Twenty arc magnets of a 3,000 rpm outer-rotor motor need a ring that holds them and closes their magnetic circuit.

Measure rearward from the magnets' front ends.

- Magnets: 10 mm long, 30.4 mm inner and 32 mm outer radius, north and south in turn, bonded in.
- Rotor disc: aluminium, its rim 64.96 mm across and 62 mm inside, from 11.5 to 14.2. It carries your ring and passes 1.86 N·m at peak.
- Windings: reach 58.4 mm diameter and end at 12.1.
- Housing: 69 mm bore, with a floor at 14.7. A fixed plastic shelf lies 0.8 mm in front of the datum.

The ring mustn't rub on any of these. The inside of the motor is dry but unsealed. Plan for 1,000 a year.

The ring must carry flux from magnet to magnet, so it has to be steel, and the 69 mm housing bore limits it. At 68 mm outside there is 0.5 mm of running gap. The magnets' bore is 64.04 mm, with 0.04 mm for adhesive. That leaves a wall of 1.98 mm, which works at an estimated 1.8 T, close to what plain steel carries.

The magnets line the inside, so rotation presses them into the ring and the adhesive isn't pulled.

Behind them a rib, 1.5 mm long and 63.4 mm inside, serves as a stop from both sides: for the magnets at 10 and for the disc's rim at 11.5. Behind the rib is a 64.9 mm seat into which the disc is pressed by 0.06 mm.

S355 tube wastes little metal and turns easily. The disc's seat is cut with the ring held on its finished outside, which keeps the magnets concentric. Thin zinc plating stops rust in the unsealed motor.

The part in CadQuery (millimetres):

```python
"""Rotor yoke. z = 0 is the motor's mounting face and +z points forward; the magnets' front ends lie at z = -5.9."""

import cadquery as cq

EDGE = 0.3  # broken edges and lead-ins
FINE_EDGE, TINY_EDGE = 0.2, 0.1
GLUE = 0.04  # play on the diameter of a bonded seat
STATOR_D, SHEET, SHEETS, Z_STACK = 60, 0.35, 28, -6
STACK = SHEET * SHEETS
AIR_GAP = 0.4
MAGNET_THICKNESS = 1.6
MAGNET_LENGTH = 10
MAGNET_INNER_D = STATOR_D + 2 * AIR_GAP
MAGNET_OUTER_D = MAGNET_INNER_D + 2 * MAGNET_THICKNESS
Z_MAGNET = Z_STACK + (MAGNET_LENGTH - STACK) / 2
YOKE_D = 68
YOKE_SEAT_D = 64.9
Z_YOKE_SEAT = -17.4
Z_YOKE_END = -19.8
YOKE_RIB_D, Z_YOKE_RIB = 63.4, Z_MAGNET - MAGNET_LENGTH  # magnets and disc stop on it

INNER = cq.selectors.RadiusNthSelector(0)
OUTER = cq.selectors.RadiusNthSelector(-1)

bore_d = MAGNET_OUTER_D + GLUE
yoke = (
    cq.Workplane("XY", origin=(0, 0, Z_YOKE_END))
    .circle(YOKE_D / 2)
    .circle(YOKE_RIB_D / 2)
    .extrude(Z_MAGNET - Z_YOKE_END)
    .faces(">Z").workplane().hole(bore_d, Z_MAGNET - Z_YOKE_RIB)
    .faces("<Z").workplane().hole(YOKE_SEAT_D, Z_YOKE_SEAT - Z_YOKE_END)
    .faces(">Z").edges(INNER).chamfer(TINY_EDGE)
    .faces(">Z").edges(OUTER).chamfer(EDGE)
    .faces("<Z").edges(OUTER).chamfer(FINE_EDGE)
    .faces("<Z").edges(INNER).chamfer(EDGE)
)

result = yoke
```
